Please design the plate that closes the rear of a welding robot's cast base and carries its connections. Take the centre of the base's opening as datum. The opening is 272 wide and 90 high. M5 threads lie at 0, ±78 and ±146 across, 55 above and below. The casting's face ends 162 to each side, 75 below and 71 above.

It carries two heavy connectors (cut-out 35 × 82, M4 screws at 32 × 103, cable hoods 58 wide over their levers); a welding socket with a 24 mm thread and two opposite keys, 5 wide, reaching 15 from its centre; and an M12 gas coupling. Inside hangs a 92 × 76 board on M3 standoffs at 84 × 68, which also earth its cables' screens to the plate. Its backup cell, an AA in a holder, lies upright, 18 mm to one side of the board's centre, and must be changed from outside with the plate in place. Hoods are latched and plugs twisted by hand. Workshop dust; 300 a year.

Everything here is an opening in a flat plate, so I laser-cut it from S235, 312 × 130 mm, and paint it. The thickness is 4.76 mm. That gives an M4 hole more than six threads, which matters because the connectors' screws lie over the casting's rim, where no nut fits behind.

The connectors stand upright, since their 82 mm cut-outs fit the 90 mm opening. At 67 mm between centres the 58 mm hoods keep 9 mm apart, so both levers can be worked. The welding socket's hole is 24.5 mm with two notches 5.5 mm wide. They take the twist that locks the plug, which a round hole would leave to the nut's friction. The gas coupling sits above it in a 12.5 mm hole.

The board takes the other side, on four 3.4 mm holes. A 30 × 66 mm window faces the cell, with an M4 thread above and below it for a small cover. Ten 5.5 mm holes meet the base's threads.

The laser leaves the cut edges sharp. Hands meet the plate's rim and reach into the cell's window, so both are broken by 0.5 mm, on both faces, before painting. Paint all over would also leave the plate without a sure earth, since the screws to the base and the board pass through clearance holes. So the inner face is masked and stays bare in a band 20 mm wide along the rim, where it bears on the casting's milled face, and in a 10 mm spot under each of the four standoffs. The base's designer is asked to keep paint off that milled face too. A film of contact grease keeps rust out of the joint.

The model, in FreeCAD:

```python
"""Connector plate, in the base's coordinates: x points out of the rear, y runs across and z up.

The centre of the base's opening, on the casting's face, is at (272, 0, 75).
"""

import FreeCAD as App
import Part
from FreeCAD import Vector

X = Vector(1, 0, 0)
EDGE_BREAK = 0.5  # on cut edges that a hand meets
CLEAR = {3: 3.4, 4: 4.5, 5: 5.5, 6: 6.6, 8: 9, 10: 11, 12: 13.5, 16: 17}
PLATE_3_16 = 4.76

BASE_REAR = 272
PLATE_OUTLINE = [(-156, 10, 6), (156, 10, 6), (156, 140, 6), (-156, 140, 6)]
PLATE_FACE = BASE_REAR + PLATE_3_16
REAR_SCREWS = [(y, z) for y in (-146, -78, 0, 78, 146) for z in (20, 130)]
HEAVY_PLUGS, HEAVY_CUTOUT, HEAVY_BOLTS = [(45, 75), (112, 75)], (35, 82), (32, 103)  # bulkhead housings, size 16B, with room for hoods that are 58 over their levers
WELD_SOCKET, GAS_INLET = (-12, 55), (-12, 102)
SOCKET_D, SOCKET_KEYS, SOCKET_PLAY = 24, (5, 15), 0.5  # two keys, in notches of the plate, take the twist that locks the plug: width, reach
COUPLING_HOLE = 12.5
BOARD_CELL = (-18, 0)
BOARD_AT = (-84, 75)
BOARD_BOLTS = (84, 68)
CELL_AT = (BOARD_AT[0] + BOARD_CELL[0], BOARD_AT[1])
CELL_WINDOW = (30, 66)
CELL_HATCH_BOLTS = 84


def rectangle_of(centre, size):
    return [(centre[0] + i * size[0] / 2, centre[1] + j * size[1] / 2) for i, j in ((-1, -1), (1, -1), (1, 1), (-1, 1))]


def rounded_box(centre, size, r):
    return [(u, v, r) for u, v in rectangle_of(centre, size)]


# Spots (y, z) and diameter of each pattern of through holes; tapped holes have the thread's diameter
PLATE_HOLES = dict(
    rim=(REAR_SCREWS, CLEAR[5]),
    plugs=([p for c in HEAVY_PLUGS for p in rectangle_of(c, HEAVY_BOLTS)], 4),
    board=(rectangle_of(BOARD_AT, BOARD_BOLTS), CLEAR[3]),
    hatch=([(CELL_AT[0], CELL_AT[1] + way * CELL_HATCH_BOLTS / 2) for way in (-1, 1)], 4),
    gas=([GAS_INLET], COUPLING_HOLE))


def runs_along_x(edge):
    return abs(edge.Vertexes[-1].X - edge.Vertexes[0].X) > 1e-6


def sheet(corners, thickness=12):
    """An outline of corners (y, z, radius), extruded outwards from the casting's face."""
    points = [Vector(BASE_REAR, y, z) for y, z, _ in corners]
    solid = Part.Face(Part.makePolygon(points + points[:1])).extrude(X * thickness)
    return solid.makeFillet(corners[0][2], [e for e in solid.Edges if runs_along_x(e)])


def drill(spots, d):
    """The cylinders that cut a pattern of holes through the plate."""
    return [Part.makeCylinder(d / 2, PLATE_3_16 + 2, Vector(PLATE_FACE, y, z), -X) for y, z in spots]


def notched_hole(centre, d, width, reach):
    """A round hole with a notch above and one below."""
    hole = Part.makeCylinder(d / 2, 12, Vector(BASE_REAR, *centre), X)
    return hole.fuse(sheet(rounded_box(centre, (width, 2 * reach), 0.5))).removeSplitter()


CELL_OPENING = rounded_box(CELL_AT, CELL_WINDOW, 5)
PLATE_OPENINGS = [*(sheet(rounded_box(c, HEAVY_CUTOUT, 3)) for c in HEAVY_PLUGS),
                  notched_hole(WELD_SOCKET, SOCKET_D + SOCKET_PLAY, SOCKET_KEYS[0] + SOCKET_PLAY, SOCKET_KEYS[1] + SOCKET_PLAY)]

# Painted, but for the inner face where it bears on the casting and under the board's standoffs: these earth the plate and the screens
plate = sheet(PLATE_OUTLINE, PLATE_3_16).cut(sheet(CELL_OPENING)).removeSplitter()
# The rim and the cell's window are broken on both faces, before the openings that the connectors cover are cut
plate = plate.makeChamfer(EDGE_BREAK, [e for e in plate.Edges if not runs_along_x(e)])
for opening in PLATE_OPENINGS:
    plate = plate.cut(opening)
for spots, d in PLATE_HOLES.values():
    plate = plate.cut(drill(spots, d))

result = plate.removeSplitter()
Part.show(result)
```
